- Seats and lines up a toothed rack on the flat top of a bed beam. Seven lengths lie end to end; 210 a year.
- Datum: the rack's back and underside. The rack is 30 high and 50 deep to the tooth tips; the tooth roots are 43 from the back.
- Each rack length is 980.2 mm, and the racks must butt so that the pitch runs on.
- Eight M8 screws per length pass down through the rack into the beam, 22 mm from its back, the first at 61.3 mm, then at 122.5 pitch.
- A guide block runs past 6 mm behind the rack's back, from 28 mm above its underside upward.
- Load from the pinion: 4,000 N along the rack and 1,460 N toward its back.

The rack needs a straight edge to lie against while its screws are tightened, and there are only 6 mm behind it. An S235 angle, 45 x 30 x 4, gives a floor and a back in one sawn piece. The 4 mm leg stays 2 mm to the side of the passing guide block and ends 2 mm below it.

The leg rises 26 above the rack's underside and, with its rounded toe, backs the rack from 5 to about 24, which is enough to lay it straight. A 35 leg would back it up to about 29, but 45 x 35 x 4 isn't a stock size. The floor reaches 41 under the rack, carries it to about 39 and stops short of the tooth roots.

A rolled angle has a root radius of about 4.5. A rack with a square lower back edge would ride up on it, or lie flat on the floor and stand 4.5 off the leg. A 5 mm chamfer along that edge of each rack is therefore asked of the rack's designer. It leaves 0.5 to the end of the radius, on the floor and on the leg.

The angle is cut 1 mm shorter than the rack. The racks then meet first, and a long saw cut can't open the pitch at a joint. Eight 9 mm holes match the rack's screws, which clamp rack and angle to the beam together. Their friction carries the pinion's push, so the leg only has to keep the rack straight on the angle. Nothing lines up the angle itself: in 9 mm holes it can shift 0.5 mm either way with the rack, and 0.5 toward the pinion takes 0.36 mm of the teeth's play. Before the screws are tightened, all seven lengths are therefore set parallel to the guide rail and at one distance from it, within 0.1 mm, with a dial gauge that rides on a guide block, reads on a pin laid in the teeth and keeps its zero from the first length to the last. The pinion is then set to the teeth by its bracket, whose M12 bolts have 0.75 mm of room each way.

The part in build123d (millimetres):

```python
"""Rack seat. The origin is the angle's outer corner at one end; the rack's back lies at x = 4 and its underside at z = 4."""

import math
from build123d import *

CLEAR = {4: 4.5, 5: 5.5, 6: 6.6, 8: 9, 10: 11, 12: 13.5, 16: 17.5, 24: 25}
RACK_M = 3
RACK_TEETH = 104
RACK_HOLES = 8
RACK_L = RACK_TEETH * math.pi * RACK_M
SEAT_W = 45
SEAT_H = 30
SEAT_T = 4
SEAT_ROOT = 4.5  # the rolled angle's root radius; a 5 mm chamfer on the rack clears it
SEAT_TOE = 2.25
RACK_HOLE_X = 22
RACK_HOLE_Y = [RACK_L * (k + 0.5) / RACK_HOLES for k in range(RACK_HOLES)]
TOP = (Align.CENTER, Align.CENTER, Align.MAX)


def hole(d, depth, lead_in=0):
    """A hole down from each current location."""
    Cylinder(d / 2, depth, align=TOP, mode=Mode.SUBTRACT)
    if lead_in:
        Cone(d / 2, d / 2 + lead_in, lead_in, align=TOP, mode=Mode.SUBTRACT)


with BuildPart() as part:
    with BuildSketch(Plane.XZ):
        Polygon((0, 0), (SEAT_W, 0), (SEAT_W, SEAT_T), (SEAT_T, SEAT_T), (SEAT_T, SEAT_H), (0, SEAT_H), align=None)
    extrude(amount=RACK_L - 1, dir=(0, 1, 0))
    fillet(part.edges().sort_by_distance((SEAT_T, RACK_L / 2, SEAT_T))[0], SEAT_ROOT)
    fillet([part.edges().sort_by_distance((x, RACK_L / 2, z))[0] for x, z in ((SEAT_W, SEAT_T), (SEAT_T, SEAT_H))], SEAT_TOE)
    with Locations(*[(SEAT_T + RACK_HOLE_X, y, SEAT_T) for y in RACK_HOLE_Y]):
        hole(CLEAR[8], SEAT_T)

result = part.part
```
